- A printing blade hangs under an aluminium box bar. Near each end of the bar, a hand screw pushes down on the blade's back to level it. This part gives that screw its thread.
- Bar: 25 mm wide, 38 mm high, walls 3 mm, inside 19 x 32 mm with square corners, ends open. The screw stands 41 mm from the bar's end, through plain 6.6 mm holes in top and bottom walls.
- Screw: M6, steel, 60 mm long. A lock nut on top of the bar is tightened after each setting.
- The part must not turn with the screw, and cannot be reached once fitted.
- Load: up to 460 N upward along the screw, if the whole printing force lands at one end.
- Ink and solvent may get in.
- Four to a machine, so 1200 a year.

Tapping the bar itself would give only three turns of M6 in aluminium, on a screw that is reset again and again. A loose steel block inside gives twelve.

I make it from 18 x 12 mm flat bar in S235, sawn to 24 mm, tapped M6 through the middle and zinc plated. The stock width does the work: 18 mm in a 19 mm space slides in from the open end, yet meets the side walls as soon as the screw tries to turn it.

The printing force pushes the block up against the top wall, where its 18 x 24 mm face spreads the load. The lock nut then clamps the wall between itself and the block, so nothing rattles. At 12 mm high it leaves 20 mm free beneath it in the bar. No milling is needed.

CAD program (OpenSCAD, mm):

```openscad
// Level block.

$fn = 96;

level_block = [18, 24, 12];
bore_d = 6;
eps = 0.01;

wide = level_block[0];
long = level_block[1];
high = level_block[2];

difference() {
    translate([-wide / 2, -long / 2, 0])
        cube([wide, long, high]);
    translate([0, 0, -eps])
        cylinder(d = bore_d, h = high + 2 * eps);
}
```
